Please draw the right wall of the dust cover round a laser's vertical axis. The cover rides on a carriage that accelerates at 10 m/s², so keep it light.

Datum: x from the carriage's centreline, y rearward from the beam's front face, z up from the cover's lower edge.

- Fixing: M5 threads in the carriage's side face, at x 127, y -55, z 34, 174 and 434.
- The rear wall's inner face is at y 286, and the roof's underside at z 710. Both are joined to yours.
- The beam and its bellows pass behind y -48, up to z 269.
- The front door closes toward y -205. It's held by three 12 mm magnets, glued on at x 101, z 104, 354 and 604, and by a turn catch with an M4 stud at x 119, z 304. Your wall must offer a face for all of these.

Metal dust outside, a clean axis inside. 300 a year.

One folded sheet can be both wall and door frame. I use 2 mm DC01, laser-cut, folded once and painted.

The wall lies on the carriage's side face, from x 127 to 129, and runs from y -205 back to 286 and up to z 710, where rear wall and roof are welded on. At the front it turns inward as a lip that ends at x 92. That leaves 3 mm of steel beyond the magnets' edge, and the fold stiffens the long free edge.

Two millimetres are too thin for a useful M4 thread, so the catch gets a clinch nut, in a 5.4 mm hole at x 119, z 304.

Behind y -48.5 the sheet is cut away up to z 269, so that the beam and its bellows pass. The two lower fixing holes, 5.5 mm, have their centres only 6.5 mm from that cut, which is enough for a cover that carries little more than itself. The third is above the cut.

The model, in CadQuery:

```python
"""Right housing side."""

import cadquery as cq

CLEAR = {3: 3.4, 4: 4.5, 5: 5.5, 6: 6.6, 8: 9, 10: 11}  # ISO 273, medium
CLINCH = {3: (4.2, 6.3, 1.5), 4: (5.4, 7.9, 2)}  # self-clinching nuts, for every thread in thin sheet: hole, body, height
SHEET = 2
GUIDE = {  # profile rails, sizes 25 and 15; the nipple on a block's end cap: across, long, over the rail's seat
    25: dict(w=23, h=22, screw=6, sink=(11, 9), block=(48, 84, 40), under=5.5, holes=35, thread=8, nipple=(8, 8, 31)),
    15: dict(w=15, h=15, screw=4, sink=(7.5, 5.5), block=(34, 61, 28), under=4.3, holes=26, thread=5, nipple=(6, 16, 22))}
BIG = GUIDE[25]
BLOCK_H = BIG["block"][2]
JOIN_Y = (-48, 188)
CARRIAGE_HALF = 127
CARRIAGE_REAR = 286
X_BELLOWS_Y = (JOIN_Y[0], 175)
Z_BASE_T = 30
Z_BACK = -BLOCK_H
HOUSING_Z, HOUSING_H, HOUSING_FRONT, HOUSING_LIP, HOUSING_STEP = 1056, 712, -205, 92, 1325
HOUSING_HALF = CARRIAGE_HALF + SHEET
HOUSING_SCREWS_Z = (1090, 1230, 1490)
CATCH_X = 119
CATCH_Z = 1360

bend = 2 * SHEET  # outside radius

wall = (
    cq.Workplane("XY")
    .moveTo(HOUSING_LIP, HOUSING_FRONT)
    .lineTo(HOUSING_HALF - bend, HOUSING_FRONT)
    .tangentArcPoint((HOUSING_HALF, HOUSING_FRONT + bend), relative=False)
    .lineTo(HOUSING_HALF, CARRIAGE_REAR)
    .lineTo(HOUSING_HALF - SHEET, CARRIAGE_REAR)
    .lineTo(HOUSING_HALF - SHEET, HOUSING_FRONT + bend)
    .tangentArcPoint((HOUSING_HALF - bend, HOUSING_FRONT + SHEET), relative=False)
    .lineTo(HOUSING_LIP, HOUSING_FRONT + SHEET)
    .close()
    .extrude(HOUSING_H - SHEET)
)

# step over the X bellows
step_y = X_BELLOWS_Y[0] - 0.5
wall = wall.cut(
    cq.Workplane("XY", origin=(0, step_y, 0))
    .box(HOUSING_HALF, CARRIAGE_REAR - step_y, HOUSING_STEP - HOUSING_Z, centered=False)
)

# housing screws
wall = wall.cut(
    cq.Workplane("YZ", origin=(HOUSING_HALF, 0, 0))
    .pushPoints([(Z_BACK - Z_BASE_T / 2, z - HOUSING_Z) for z in HOUSING_SCREWS_Z])
    .circle(CLEAR[5] / 2)
    .extrude(-SHEET)
)

# clinch nut of the catch
wall = wall.cut(
    cq.Workplane("XZ", origin=(0, HOUSING_FRONT + SHEET, 0))
    .center(CATCH_X, CATCH_Z - HOUSING_Z)
    .circle(CLINCH[4][0] / 2)
    .extrude(SHEET)
)

result = wall
```
